This nut clamps the front bearings' inner rings on a milling spindle's shaft. It is the last turning piece before the open air, and the finished spindle is fine-balanced on it.

- Shaft thread: M35 x 1. It ends 8 mm in front of the face that the nut presses on.
- That face belongs to a steel seal ring, bore 35 mm, about 44 mm outside. It must be pressed squarely.
- A fixed cover with a 49 mm bore surrounds the nut; a narrow running gap is wanted against chips.
- A spanner for the tool works 10 mm in front of the pressed face.
- 25,000 rpm, 500 N axial, starts and stops in both directions; it must not loosen.
- It is tightened and locked before the cover goes on; the balance is corrected later, from the front through the cover's opening.
- One a spindle, 300 a year.

The nut has to press square, stay put and take correction weights. I turn it from 42CrMo4, strong enough for a fine thread under repeated tightening, and blacken it.

It is 8 mm thick, the length of thread on offer. Only a raised ring up to 41 mm in diameter, 0.5 mm high, touches the seal ring, so the pressure stays close to the thread. The outside is 48 mm, which leaves a 0.5 mm gap in the cover.

Two opposed M4 threads run in from the rim for brass-tipped set screws, which lock the nut without hurting the shaft's thread or its balance. Two 3 mm holes, 4 mm deep in the front face, take a pin spanner. Eight M3 threads on the same 20.75 mm radius take grub screws as trim weights, within reach through the cover's opening. That radius is the middle of the 6.5 mm wall and leaves 1.75 mm on each side.

CAD program (build123d, mm):

```python
"""Front locknut."""

from math import cos, radians, sin
from build123d import *

FRONT_ID = 35
FRONT_INNER = 41
FRONT_NUT_D = 48
NUT_T = 8
NUT_SCREW_Z = 4.5
SPANNER_D = 3
SPANNER_DEPTH = 4
TRIM_D, TRIM_DEPTH, TRIM_ANGLES = 3, 4, [a for a in range(0, 360, 30) if a % 90]
SCREWS = {2.5: (2.05, 2.9, 4.5, 2), 3: (2.5, 3.4, 5.5, 2.5), 4: (3.3, 4.5, 7, 3), 5: (4.2, 5.5, 8.5, 4), 6: (5, 6.6, 10, 5), 8: (6.8, 9, 13, 6)}


def polar(radius, *angles):
    return [(radius * cos(radians(a)), radius * sin(radians(a))) for a in angles]


def section(*points):
    """Half section of a round piece through (diameter, height) points."""
    with BuildSketch(Plane.XZ) as half:
        Polygon(*[(d / 2, z) for d, z in points], align=None)
    return half.sketch


def blind_hole(d, depth, drill):
    """Tapped or reamed hole down from z = 0; its drill goes half a diameter further."""
    end = depth + d / 2
    with BuildPart() as hole:
        revolve(section((0, 0), (0, -end), (drill, -end), (drill, -depth), (d, -depth), (d, 0)))
    return hole.part


def nut_rim(face, outside):
    return [(face, 0), (face, 0.5), (outside - 0.6, 0.5), (outside, 0.8), (outside, NUT_T - 0.3), (outside - 0.6, NUT_T)]


def nut_holes(thread, outside, angles=(90, 270)):
    return polar((thread + outside) / 4, *angles)


thread = FRONT_ID
face = FRONT_INNER
outside = FRONT_NUT_D

trim = blind_hole(TRIM_D, TRIM_DEPTH, SCREWS[TRIM_D][0])
with BuildPart() as nut:
    revolve(section((thread, 0), *nut_rim(face, outside), (thread, NUT_T)))
    with Locations(Pos(Z=NUT_SCREW_Z) * Rot(Y=90)):
        Hole(4 / 2)
    with Locations([(x, y, NUT_T) for x, y in nut_holes(thread, outside)]):
        Hole(SPANNER_D / 2, SPANNER_DEPTH)
    with Locations([(x, y, NUT_T) for x, y in nut_holes(thread, outside, TRIM_ANGLES)]):
        add(trim, mode=Mode.SUBTRACT)

result = nut.part
```
